This part is the body of a vertical cable duct in a server rack. Depths run from its rear face, lengths from mid-length.

- Holds 50 cords of up to 7.5 mm, 70 N in all. They leave on both sides, at most 35 mm apart, without unplugging.
- A snap-on cover closes the front. Its two V noses point inward, with their corners 61.8 mm deep and 43.6 mm from the centre plane. From there the faces run outward, one rearward at 45° to the depth, one forward at 35°. Allow 0.14 mm for paint.
- Bumps on the rearward faces, 2.6 mm wide and 0.8 mm high, sit 10.6 mm either side of mid-length. They must catch and carry 7 N.
- Two hanging buttons fix behind with M4 screws, at ±311.15 mm on the centre line; one may pull with 65 N.
- Alternatively, M5 screws in pairs 44.45 mm apart across the rear.
- M4 earth lead, from behind or either side.
- At most 889 mm long and 2.5 kg with a 0.7 kg cover.
- 4,000 a year; no welding.

Cords that stay plugged in need slots open at the front edge, so the part is a U with fingered walls. I fold it from 1 mm DC01, which gives about 1.4 kg; 1.5 mm would exceed the mass limit with the cover on.

Thirty 10 mm slots a side, at a pitch of 27.6 mm, clear a 7.5 mm cord. The even number puts a 17.6 mm finger at mid-length, and the cover's bumps drop in on either side of it. Each finger ends in a V groove that follows the cover's noses, flank to flank. Finger corners at the slots get a 2 mm radius for the cords.

One millimetre holds only 1.4 turns of M4, so every M4 seat is a tapped collar, 2.2 mm long, raised inward to keep the outside flat. Six lie on the back's centre line and six in each wall, below the slots, for buttons and earth lead. Six 5.5 mm holes take the M5 screws. The thin back under a 65 N pull needs a test.

The part in FreeCAD (millimetres):

```python
"""Channel."""

from math import cos, radians, sin
import FreeCAD as App
import Part
from FreeCAD import Vector

LENGTH, WIDTH, DEPTH = 852, 100, 73
BEND_R = 0.8  # inside radius of every bend
CHANNEL_T = 1
CREASE = 55  # from the back to where the groove begins
GROOVE_FLANK, GROOVE_ANGLE = 9.5, 45
TIP, LATCH_ANGLE = 5, 35  # the cover's latch flank lies flat on the finger tips
SLOTS, SLOT_W, SLOT_ROOT, SLOT_SPAN = 30, 10, 25, 800
SLOT_PITCH = SLOT_SPAN / (SLOTS - 1)
MOUTH_R = 2  # finger corners that the cables pass, under the cover
RACK_U = 44.45
BUTTON_X = 14 * RACK_U / 2  # tool-less rack keyholes, 14 U apart
M5_HOLE = 5.5
INNER_SEAT_X, END_SEAT_X = 171, SLOT_SPAN / 2
SEATS_X = [side * x for x in (INNER_SEAT_X, BUTTON_X, END_SEAT_X) for side in (-1, 1)]  # in back and walls
WALL_SEAT_Y = 15
COLLAR_H = 1.2  # each seat is a collar inside, tapped M4 and left bare, for a button or the rack's earth lead
PAIR_PITCH, PAIR_SPAN, PAIRS = 370, RACK_U, 3  # for M5 screws; a pair meets two cage nuts, 1 U apart, in a level side rail
THREAD_D = 4


def way(angle):
    return Vector(cos(radians(angle)), sin(radians(angle)), 0)


def channel_line():
    """Corner, crease, groove root and finger tip of one wall, as (depth, half width)."""
    corner = Vector(CHANNEL_T / 2, (WIDTH - CHANNEL_T) / 2, 0)
    crease = Vector(CREASE, corner.y, 0)
    root = crease + way(-GROOVE_ANGLE) * GROOVE_FLANK
    return [corner, crease, root, root + way(LATCH_ANGLE) * TIP]


def sheet_side(offset):
    """The channel line moved sideways, outwards if positive, with sharp corners."""
    headings = [90, 0, -GROOVE_ANGLE, LATCH_ANGLE, LATCH_ANGLE]
    points = []
    for p, a, b in zip(channel_line(), headings, headings[1:]):
        q = p + way((a + b) / 2 + 90) * (offset / cos(radians((b - a) / 2)))
        points.append((q.x, q.y))
    return points


def along(points):
    """Test for the lengthwise edges through these points of either wall."""
    return lambda e: any(
        abs(e.CenterOfMass.y - y) < 0.01 and abs(abs(e.CenterOfMass.z) - z) < 0.01 for y, z in points
    )


# The section of a sheet that is bent alike on both sides
outer, inner = sheet_side(CHANNEL_T / 2), sheet_side(-CHANNEL_T / 2)
half = outer + inner[::-1]
section = [Vector(-LENGTH / 2, y, z) for y, z in half + [(y, -z) for y, z in reversed(half)]]
channel = Part.Face(Part.makePolygon(section + section[:1])).extrude(Vector(LENGTH, 0, 0))
bends = list(filter(along([inner[0], inner[1], outer[2]]), channel.Edges))
channel = channel.makeFillet(BEND_R, bends)
bends = list(filter(along([outer[0], outer[1], inner[2]]), channel.Edges))
channel = channel.makeFillet(BEND_R + CHANNEL_T, bends)

# Finger slots of both walls
r, z = SLOT_W / 2, -WIDTH / 2
left, right = Vector(-r, SLOT_ROOT + r, z), Vector(r, SLOT_ROOT + r, z)
root_arc = Part.Arc(left, Vector(0, SLOT_ROOT, z), right).toShape()
sides = Part.makePolygon([right, Vector(r, DEPTH, z), Vector(-r, DEPTH, z), left])
slot = Part.Face(Part.Wire([root_arc] + sides.Edges)).extrude(Vector(0, 0, WIDTH))
channel = channel.cut(
    [slot.translated(Vector(i * SLOT_PITCH - SLOT_SPAN / 2, 0, 0)) for i in range(SLOTS)]
)
tip_y = channel_line()[-1].x
mouths = [
    e
    for e in channel.Edges
    if abs(e.CenterOfMass.x) < SLOT_SPAN / 2 + SLOT_W and abs(e.CenterOfMass.y - tip_y) < CHANNEL_T / 4
]
channel = channel.makeFillet(MOUTH_R, mouths)

# Screw holes of the back
channel = channel.cut(
    [
        Part.makeCylinder(
            M5_HOLE / 2,
            CHANNEL_T,
            Vector((i - (PAIRS - 1) / 2) * PAIR_PITCH, 0, side * PAIR_SPAN / 2),
            Vector(0, 1, 0),
        )
        for i in range(PAIRS)
        for side in (-1, 1)
    ]
)

# Tapped collars of back and walls
back = (Vector(0, 0, 0), Vector(0, 1, 0))
walls = [(Vector(0, WALL_SEAT_Y, side * WIDTH / 2), Vector(0, 0, -side)) for side in (-1, 1)]
collars, threads = [], []
for origin, inwards in (back, *walls):
    for x in SEATS_X:
        seat = origin + Vector(x, 0, 0)
        collars.append(Part.makeCylinder((THREAD_D + CHANNEL_T) / 2, CHANNEL_T + COLLAR_H, seat, inwards))
        threads.append(Part.makeCylinder(THREAD_D / 2, CHANNEL_T + COLLAR_H, seat, inwards))
channel = channel.fuse(collars).removeSplitter().cut(threads)

result = channel
Part.show(result)
```
